At the top of a lift mast, one piece must end the carriage's travel and hold its fall arrester. The mast's rear wall is 3 mm steel with an opening 110 mm wide. Measure forwards from that wall's inner face and sideways from the opening's middle. Two guide rails, welded to that wall, end just below, at 0 to 8 mm forwards and 32 to 72 mm either side. The lift chain passes 48 mm forwards. A rubber buffer with an M8 stud hangs at 19 mm on the middle. The arrester stands on top, with M6 screws from below at 29 mm, 44 mm either side, and its 3 mm rope drops at 31 mm, 23 mm to the right. An overrunning lift pushes up with 2 kN, and a caught carriage pulls down with about 1 kN. 300 a year.

A flat plate can do both jobs, welded to the wall on each side of the opening and to the rails' ends, on which it stands. It is 136 mm wide, so it overlaps the wall by 13 mm a side. It is 43 mm deep, which leaves about 5 mm to the chain.

The upward push governs. 2 kN at the middle of a 110 mm span gives 55 Nm. Through the buffer's hole 35 mm of width is left, and at 10 mm thickness that means about 94 MPa, well inside S235. The same thickness gives the M8 stud its full 10 mm of thread.

The push also acts 19 mm in front of the wall, so it tips the plate up with 38 Nm, or 19 Nm a side. A 13 mm strip of 3 mm wall yields at about 5 Nm, so the welds to the wall are not enough alone. A 4 mm fillet under the plate along each rail's front face, 36 mm long and 8 mm from the wall, takes the tipping as a pull of 2.4 kN, about 23 MPa.

The rope passes a 10 mm hole with room to sway, and the arrester's screws get 6.6 mm clearance holes. The front corners are rounded to 10 mm. It is laser-cut, drilled and tapped, then welded in, to the rails first while the mast is still open at the side, and coated with the mast.

The part in build123d (millimetres):

```python
"""Mast tie. x runs to the rear, with the inner face of the mast's rear wall at x = 119; y runs to the right from the opening's middle, and z up from the floor."""

import math
from build123d import *

MAST_REAR = 122
MAST_T = 3
GUARD_X = 76
RAIL_Y = 32
RAIL_W = 40
BUFFER_X = 100
BUFFER_H = 20
LIFT_UP = 1400
SLIDER_Z = (848, 1092)
SLIDER_H = 60
RAIL_TOP = SLIDER_Z[1] + SLIDER_H / 2 + LIFT_UP + BUFFER_H
BRACKET_Y = 25
ROPE_X = 88
ROPE_Y = BRACKET_Y - 2
TIE_T = 10
ARRESTER_SCREWS = [(90, side * 44) for side in (-1, 1)]
CLEAR = {3: 3.4, 4: 4.5, 5: 5.5, 6: 6.6, 8: 9, 10: 11, 12: 13.5}


def plan(z):
    return Plane.XY.offset(z)


def route(points, closed=False):
    """Lines and arcs through corners (x, y) or (x, y, radius)."""
    edges, ends, count = [], [], len(points)
    for k, point in enumerate(points):
        corner, radius = Vector(point[:2]), point[2] if len(point) > 2 else 0
        if not radius or not closed and k in (0, count - 1):
            ends.append((corner, corner, None))
            continue
        u, v = ((Vector(points[n % count][:2]) - corner).normalized() for n in (k - 1, k + 1))
        half = math.acos(u.dot(v)) / 2
        first, last = corner + u * (radius / math.tan(half)), corner + v * (radius / math.tan(half))
        ends.append((first, last, Edge.make_three_point_arc(first, corner + (u + v).normalized() * (radius / math.sin(half) - radius), last)))
    for (_, last, arc), (first, _, _) in zip(ends, ends[1:] + ends[:closed]):
        edges += [arc] * bool(arc) + ([Edge.make_line(last, first)] if (first - last).length > 1e-5 else [])
    return Wire(edges)


def outline(points):
    area = sum(a[0] * b[1] - b[0] * a[1] for a, b in zip(points, points[1:] + points[:1]))
    return Face(route(points if area > 0 else points[::-1], closed=True))


def mirrored(points):
    """An outline that is symmetric about its first axis, from one half."""
    return points + [(p[0], -p[1], *p[2:]) for p in points[::-1]]


def holes(points, d):
    with Locations(*points):
        Circle(d / 2, mode=Mode.SUBTRACT)


with BuildPart() as tie:
    with BuildSketch(plan(RAIL_TOP)):
        add(outline(mirrored([(GUARD_X, RAIL_Y + RAIL_W - 4, 10), (MAST_REAR - MAST_T, RAIL_Y + RAIL_W - 4)])))
        holes([(BUFFER_X, 0)], 8)
        holes([(ROPE_X, ROPE_Y)], 10)
        holes(ARRESTER_SCREWS, CLEAR[6])
    extrude(amount=TIE_T)

result = tie.part
```
